- It carries a 10.1 inch touch screen and a small camera behind the sloping face of a robot's head, and frames the window.
- Datum: the window's middle, on the inner face of the 3 mm ABS head. The window is 218 x 124 mm, corners 4.5.
- The inner face is flat for 145 mm to each side, 67 mm downward and 102 upward. Nothing may show outside.
- Screen: 234 x 140 x 14 mm, its middle 2 mm above the datum, its glass 5 mm behind the face, with a foam gasket in front that is squeezed to 1 mm.
- A flat plate holds the screen by its back, 19 mm behind the face. It needs four M4 threads, 254 x 76 mm apart.
- Camera: middle 88 mm up, board 10 mm behind the face, lens barrel 8 mm, two holes 28 mm apart for 2.9 mm tapping screws.
- A palm may push the screen with 100 N. The screen is taken out for repair.
- Yearly need: 50.

Three depths and two threaded patterns in one piece, fifty times a year: that is a job for sintered PA12, bonded to the head.

The frame is 4 mm thick, which with the squeezed gasket fills the 5 mm to the glass. It is 272 mm wide and reaches 66.5 mm down, almost to the end of the flat, and 74 mm up. A palm's push pulls it off the slope, but the bond covers about 12,000 mm², so 100 N is under 0.01 MPa.

Two cheeks, 18 mm wide, stand back to the plate at 19 mm and leave 1 mm beside the screen. Each has two 5.6 mm holes, 10 mm deep, for M4 brass inserts, since screws that are undone for repair would wear threads in nylon.

A pad on a tab above the frame brings the camera's seat to 10 mm. It has an 8.6 mm hole for the lens and two 2.3 mm holes for the tapping screws.

The model, in CadQuery:

```python
"""Screen bezel. Bonded under the head's slope, on a plug through both windows; it frames the display and carries it and the face camera.

The origin is the window's middle on the head's outer face, 3 mm outside the datum; y runs up the slope and z out of the head.
"""

import cadquery as cq

WALL = 3  # formed ABS
SCREEN_WINDOW = (218, 124, 4.5)
FACE_CAMERA_UP = 88
INSERT_D, INSERT_L = 5.6, 8  # the hole for an M4 heat-set insert that is 6.3 over its knurl
DISPLAY = (234, 140, 14)
DISPLAY_DEPTH = 8
BEZEL = (272, -66.5, 74)
BEZEL_T = 4
BEZEL_SCREWS = (254, 76)
FACE_SCREWS, FACE_DEPTH = 28, 13


def rounded(width, length, radius, depth, x=0, y=0):
    return (
        cq.Workplane("XY", origin=(x, y, -WALL))
        .rect(width, length)
        .extrude(-depth)
        .edges("|Z")
        .fillet(radius)
    )


width, low, high = BEZEL
cheek, back = width / 2 - DISPLAY[0] / 2 - 1, DISPLAY_DEPTH + DISPLAY[2]

bezel = (
    rounded(width, high - low, 6, BEZEL_T, y=(low + high) / 2)
    .union(rounded(FACE_SCREWS + 16, 26, 4, BEZEL_T, y=FACE_CAMERA_UP - 4))
    .cut(rounded(*SCREEN_WINDOW, BEZEL_T))
)
for x in ((width - cheek) / 2, (cheek - width) / 2):
    bezel = bezel.union(rounded(cheek, BEZEL_SCREWS[1] + 20, 3, back - WALL, x=x))
bezel = bezel.union(
    cq.Workplane("XY", origin=(0, FACE_CAMERA_UP, -WALL))
    .slot2D(FACE_SCREWS + 12, 14)
    .extrude(WALL - FACE_DEPTH)
)

inserts = (
    cq.Workplane("XY", origin=(0, 0, -back))
    .rarray(*BEZEL_SCREWS, 2, 2)
    .circle(INSERT_D / 2)
    .extrude(INSERT_L + 2)
)
face_holes = (
    cq.Workplane("XY", origin=(0, FACE_CAMERA_UP, -back))
    .circle(8.6 / 2)
    .rarray(FACE_SCREWS, 1, 2, 1)
    .circle(2.3 / 2)
    .extrude(back)
)

result = bezel.cut(inserts).cut(face_holes)
```
